Design the upper tray of a stacked furnace fixture. Take the centre of its lower seating plane as datum.

Posts, 32 mm across, pass through at (±420, ±270) and (0, 0). Round each post, the tray rests on a sleeve end that is flat from 36 to 55 mm diameter, and carries another like it at Z 30. Trays heat unevenly, so allow each post 4 mm of sideways play. The tray is lowered over the posts by hand.

A mesh liner with an 852 x 564 mm floor lies on it at Z 28. The liner's centre hole is 81 mm, and its corners are cut out for 62 mm each way, R40 inside. All five openings have to clear whatever stands above Z 28.

Liner and charge weigh 63 kg, evenly spread. Sag must stay under 2 mm. Keep three quarters of the area under the mesh open for gas, apart from close round the centre. It sees 580 °C in nitriding gas, over and over. Stay within 940 x 640 mm and 40 kg. Quantity: 400 a year.

I want depth for stiffness, little metal, and no heavy junctions to shrink or crack. A honeycomb gives all three, since only three walls meet at any point. Its walls are 26 mm deep and 5 mm thick, at a row pitch that leaves about 80% open. Near the centre eye, which takes most of the load, they are 8 mm.

With some 22 kg of its own, the tray weighs 832 N loaded. Carried at its ends alone, it would see 832 x 840 / 8 = 87,000 Nmm across at least eleven walls of 563 mm³ each: 14 MPa and about 0.4 mm of sag cold, as a plain beam. The kinked walls add to the sag, and the support at the centre takes away more.

Each eye is 60 mm outside and 30 mm high, 2 mm proud of the walls at both ends, so only the eyes are faced. A 40 mm lip at the foot sets the play, and above it the bore opens to 48 mm.

It is investment cast in 25Cr-20Ni steel, with 1 degree of draft from half depth and R4 cell corners. A 5 mm web closes the gap beside each right-hand eye.

The model, in FreeCAD:

```python
"""Grid. Its origin is at half the eyes' height, 15 mm above the centre of the lower seating plane."""

import math
import FreeCAD as App
import Part
from FreeCAD import Vector

CELL_R = 4
EDGE_R = 1.5
ROOT_R = 0.5
DRAFT = 1  # the trays' walls thin both ways from a parting at half their depth
POST_X, POST_Y = 420, 270
GRID_H, GRID_WALL = 26, 5
HUB_WALL, HUB_R = 8, 120  # thicker walls round the centre eye, which takes most of the load
EYE_D, EYE_BORE, EYE_H = 60, 48, 30
LIP_BORE, LIP_H = 40, 5  # a lip at each eye's foot seats on the sleeve and centres on the post
COLUMN_PITCH, COLUMNS = 46.5, 18
ROW_PITCH, ROWS = 26.4, 10  # to each side of the middle row
WEB_T, WEB_BOSS_D, WEB_BOSS_H = 5, 18, 5
POSTS = [(-POST_X, -POST_Y), (POST_X, -POST_Y), (POST_X, POST_Y), (-POST_X, POST_Y), (0, 0)]
ORIGIN, UP = Vector(0, 0, 0), Vector(0, 0, 1)


def polygon(points):
    """A closed wire through points in XY."""
    return Part.makePolygon([Vector(x, y, 0) for x, y in [*points, points[0]]])


def rounded(cell, r, inset=0):
    """An opening with its corners rounded for casting."""
    return cell.OuterWire.makeOffset2D(-r).makeOffset2D(r - inset)


def cores(cells, bottom, top):
    """The rooms of a tray's openings, which narrow from both faces to the parting."""
    inset = (top - bottom) / 2 * math.tan(math.radians(DRAFT))
    rooms = []
    for cell in cells:
        mouth = rounded(cell, CELL_R)
        parting = rounded(cell, CELL_R, inset)
        sections = [mouth.translated(UP * bottom), parting.translated(UP * ((top + bottom) / 2)), mouth.translated(UP * top)]
        rooms.append(Part.makeLoft(sections, True, True))
    return rooms


side, h, half_wall = COLUMN_PITCH / 1.5, ROW_PITCH, GRID_WALL / 2
columns = [(i - (COLUMNS - 1) / 2) * COLUMN_PITCH for i in range(COLUMNS)]
trough, crest = ROWS * h, (ROWS + 1) * h
hexagon = [(side, 0), (side / 2, h), (-side / 2, h), (-side, 0), (-side / 2, -h), (side / 2, -h)]
wave = [(x + u, trough + v) for x in columns[1:-1:2] for u, v in hexagon[3::-1]]
left = [(columns[0] - side / 2 * (1 + j % 2), j * h) for j in range(ROWS)]
right = [(columns[-1] + side / 2 * (2 - j % 2), j * h) for j in range(ROWS)]
edge = [*left, (-POST_X, crest), *wave[2:], (POST_X, trough), *right[::-1]]  # half of the outer wall's middle line
outer = polygon(edge[::-1] + [(x, -y) for x, y in edge[1:-1]])

# the outline is the top of a thin plate with a disc at each corner post
discs = []
for x, y in POSTS[:4]:
    disc = Part.makeCylinder(EYE_D / 2 - ROOT_R, 1)
    disc = disc.rotated(ORIGIN, UP, math.degrees(math.atan2(-y, -x)))  # the seam lies inside the plate
    discs.append(disc.translated(Vector(x, y, 0)))
plate = Part.Face(outer.makeOffset2D(half_wall)).extrude(UP).multiFuse(discs).removeSplitter()
outline = max(plate.Faces, key=lambda f: f.CenterOfMass.z).OuterWire.translated(-UP)

# the circle starts at -x, where it meets no cell
clearance = Part.Face(Part.Wire(Part.makeCircle(EYE_D / 2 + ROOT_R).rotated(ORIGIN, UP, 180)))
cells = []
for i, x in enumerate(columns):
    for j in range(1 - ROWS - i % 2, ROWS + 1, 2):
        corners = hexagon
        if abs(j) == ROWS and i == 1:  # the end crest runs on into the left eye
            corners = [*hexagon[:2], (-POST_X - x, h), (-POST_X - x, 0), *hexagon[3:]]
        if abs(j) == ROWS and i == COLUMNS - 1:  # half a cell ties in the right eye
            corners = [hexagon[0], *hexagon[3:]]
        wall = HUB_WALL if math.hypot(x, j * h) < HUB_R else GRID_WALL
        points = [(x + u, math.copysign(1, j) * (abs(j) * h + v)) for u, v in corners[::-1 if j < 0 else 1]]
        cell = Part.Face(polygon(points).makeOffset2D(-wall / 2))
        for post in POSTS:
            if math.dist(post, (x, j * h)) < EYE_D + side:
                cell = max(cell.cut(clearance.translated(Vector(*post, 0))).Faces, key=lambda f: f.Area)
        cells.append(cell)

# the eye stands proud of the walls, so that only its ends are faced
slope = (EYE_BORE - LIP_BORE) / 2
profile = [
    (LIP_BORE / 2, 0),
    (EYE_D / 2, 0),
    (EYE_D / 2, EYE_H),
    (EYE_BORE / 2, EYE_H),
    (EYE_BORE / 2, LIP_H + slope),
    (LIP_BORE / 2, LIP_H),
    (LIP_BORE / 2, 0),
]
eye = Part.Face(Part.makePolygon([Vector(x, 0, z - EYE_H / 2) for x, z in profile])).revolve(ORIGIN, UP, 360)
rims = [e for e in eye.Edges if isinstance(e.Curve, Part.Circle) and abs(e.Curve.Radius - EYE_BORE / 2) > 0.1]
eye = eye.makeFillet(EDGE_R, rims)

# upper half of the grid, with its outline's corners rounded
inner = outline.makeOffset2D(CELL_R).makeOffset2D(-2 * CELL_R - GRID_WALL)
inset = GRID_H / 2 * math.tan(math.radians(DRAFT))
foot = inner.makeOffset2D(CELL_R + GRID_WALL)
head = inner.makeOffset2D(CELL_R + GRID_WALL - inset).translated(UP * (GRID_H / 2))
half = Part.makeLoft([foot, head], True, True)
half = half.makeFillet(EDGE_R, [e for e in half.Edges if e.CenterOfMass.z > GRID_H / 2 - 0.1])
grid = half.fuse(half.mirror(ORIGIN, UP))

# a web beside each right eye
webs = [
    Part.makeBox(POST_X - columns[-3], crest - trough, WEB_T, Vector(columns[-3], y, -WEB_T / 2))
    for y in (-crest, trough)
]
bosses = columns[-3] + side, POST_X - EYE_D / 2 - WEB_BOSS_D / 4  # in the web's inner corners
webs += [
    Part.makeCylinder(WEB_BOSS_D / 2, WEB_BOSS_H, Vector(x, y, WEB_T / 2))
    for x in bosses
    for y in (-trough, trough)
]
grid = grid.multiFuse(webs)

grid = grid.cut([Part.makeCylinder((EYE_D + EYE_BORE) / 4, EYE_H, Vector(x, y, -EYE_H / 2)) for x, y in POSTS])
grid = grid.multiFuse([eye.translated(Vector(x, y, 0)) for x, y in POSTS]).removeSplitter()
grid = grid.cut(cores(cells, -GRID_H / 2, GRID_H / 2))

result = grid
Part.show(result)
```
